Side wall for the lid of a control console, which a therapist wipes daily and may lean on.

- Outline: 740 × 200 mm outside, with 60 mm corner radii along the front and 18 mm along the rear.
- Above: a 2 mm steel top of the same outline, whose upper face is 50 mm over the floor's underside.
- Below: a 3 mm floor with a seal squeezed to 1.6 mm, on which the wall's lower edge presses all round.
- Inside: nine small steel feet and lugs are attached to the wall's inner face.
- No openings; no gaps where cleaning fluid could enter.
- Quantity: 200 a year.

Top, seal and floor leave 50 - 2 - 1.6 - 3 = 43.4 mm for the wall. The lower edge has to be level all round, or the seal leaks. So the wall is one strip of constant height, cut by laser with straight edges and rolled at its four corners.

Pressing a whole lid would need a die that 200 a year cannot pay for. A rolled strip needs none, even with two different corner radii: 58 and 16 mm inside.

The material is DC01 sheet, 2 mm thick. It rolls easily, matches the top to which it is welded, and is thick enough for welding the inner lugs. The strip's ends meet with a 0.5 mm gap in the middle of the rear side, on a straight run away from the bends, and are welded shut. Powder coat then covers the closed lid.

The part in OpenSCAD (millimetres):

```openscad
// Console rim. z = 0 is its lower edge, 4.6 mm over the floor's underside; the front is at -y.

$fn = 192;
eps = 0.01;

SEAM_GAP = 0.5;
CONSOLE_W = 740;
CONSOLE_DEPTH = 200;
CONSOLE_H = 50;
CONSOLE_FRONT_R = 60;
CONSOLE_REAR_R = 18;
FLOOR_T = 3;
LID_T = 2;
RIM_FOOT = FLOOR_T + 1.6;


// The console's outline, moved in by inset.
module outline(inset = 0) {
    x = CONSOLE_W / 2;
    y = CONSOLE_DEPTH / 2;
    hull()
        for (side = [-1, 1]) {
            translate([side * (x - CONSOLE_FRONT_R), -y + CONSOLE_FRONT_R])
                circle(CONSOLE_FRONT_R - inset);
            translate([side * (x - CONSOLE_REAR_R), y - CONSOLE_REAR_R])
                circle(CONSOLE_REAR_R - inset);
        }
}


// A strip bent to a closed loop; its ends meet in the middle of the rear side.
module hoop_strip(t) {
    difference() {
        outline();
        outline(t);
        translate([-SEAM_GAP / 2, CONSOLE_DEPTH / 2 - t - 1])
            square([SEAM_GAP, t + 1 + eps]);
    }
}


linear_extrude(CONSOLE_H - RIM_FOOT - LID_T)
    hoop_strip(LID_T);
```
